- Top bearing block from which a vertical lift screw hangs.
- Datum: the screw's axis; z = 0 at the block's underside; y away from the tower web.
- Web face at y = -60: M10 threads at x = ±56, z = 30 and 52; 10 mm dowels at x = ±34, z = 33, standing 20.5 mm proud.
- Bearing pair 30 x 72 x 38 mm, put in from above. Its top is at z = 66, where a locknut bears. A 90 mm square cover holds it down with M6 screws on a 100 mm circle.
- The 40 mm screw passes from below. Two buffers with M8 studs, 10 mm long, hang at x = ±56, y = 0.
- Room: y up to 60, x to ±150.
- Load: 16 kN along the screw, either way.
- Clean, greased space; 120 a year.

The load hangs on the bearing pair, so the bearing drops into a seat from above and rests on solid metal. The seat is 38 mm deep and 0.02 mm tight. Below it, 28 mm of block remain round a 60 mm bore that clears the screw. The shoulder takes 16,000 / 1,244 mm² = 13 MPa.

I mill it from an S355 block, 140 x 106 x 66 mm, which leaves 10 mm of wall in front of the bearing.

The two dowels carry the vertical force at 16,000 / 157 mm² = 102 MPa. One goes into a reamed hole, the other into a slot that lies crosswise, so both bear vertically and small pitch errors don't matter. The load acts 60 mm off the web, and the M10 screws resist the tipping with at most 12 kN each. Their heads sit 60 mm deep, so 60 mm screws reach the web.

M6 threads on top take the cover, and M8 threads underneath the buffers.

The part in CadQuery (millimetres):

```python
"""Head block."""

import cadquery as cq

LEAD_IN = 0.5
SEAT_TIGHT = 0.02
PITCH = {6: 1, 8: 1.25}
CLEAR = {10: 11}
COUNTERBORE = {10: 18}
DOWEL = 10
DOWEL_SLOT, DOWEL_SLOT_R = (13, 10.02), 4.5  # the second dowel of a pair goes into a slot

HEIGHT = 60  # of the axis over the bed
TOP = 46  # of the brackets over the axis
WIDTH = 140
SUPPORT = 66
PILOT = 60
COVER_BOLTS, COVER_M = 100, 6
BOLT = 10
BOLT_X = 56
SINK = 60
BUFFER_STUD, BUFFER_X = 8, 56
BEARING_D, BEARING_W = 72, 38
HEAD_BOLT_ZS = (30, 52)
DOWEL_X = BOLT_X - 22
DOWEL_DEPTH = 21


def tap(holes, m, depth):
    """Blind threads, with the core drilled two pitches deeper."""
    core = round(m - PITCH[m] + 0.01, 1)
    return holes.cboreHole(core, m, depth, depth + 2 * PITCH[m])


head = cq.Workplane("XY", origin=(0, -HEIGHT, 0)).box(
    WIDTH, HEIGHT + TOP, SUPPORT, centered=(True, False, False)
)

# bore and bearing seat, with a lead-in
seat_d = BEARING_D - SEAT_TIGHT
head = head.faces(">Z").workplane(origin=(0, 0, 0)).hole(PILOT)
head = (
    head.faces(">Z").workplane(origin=(0, 0, 0))
    .cskHole(seat_d, seat_d + 2 * LEAD_IN, 90, depth=BEARING_W)
)

# cover bolts
head = tap(
    head.faces(">Z").workplane(origin=(0, 0, 0)).polarArray(COVER_BOLTS / 2, 45, 360, 4),
    COVER_M, 14,
)

# buffers
head = tap(
    head.faces("<Z").workplane(origin=(0, 0, 0)).pushPoints([(-BUFFER_X, 0), (BUFFER_X, 0)]),
    BUFFER_STUD, BUFFER_STUD + 4,
)

# support bolts
head = (
    head.faces(">Y").workplane(origin=(0, 0, 0))
    .pushPoints([(x, z) for x in (-BOLT_X, BOLT_X) for z in HEAD_BOLT_ZS])
    .cboreHole(CLEAR[BOLT], COUNTERBORE[BOLT], SINK)
)

# a reamed hole, and a slot that points at it
head = (
    head.faces("<Y").workplane(origin=(-DOWEL_X, 0, SUPPORT / 2))
    .hole(DOWEL, DOWEL_DEPTH)
)
head = (
    head.faces("<Y").workplane(origin=(DOWEL_X, 0, SUPPORT / 2))
    .sketch().rect(*DOWEL_SLOT).vertices().fillet(DOWEL_SLOT_R).finalize()
    .cutBlind(-DOWEL_DEPTH)
)

result = head
```
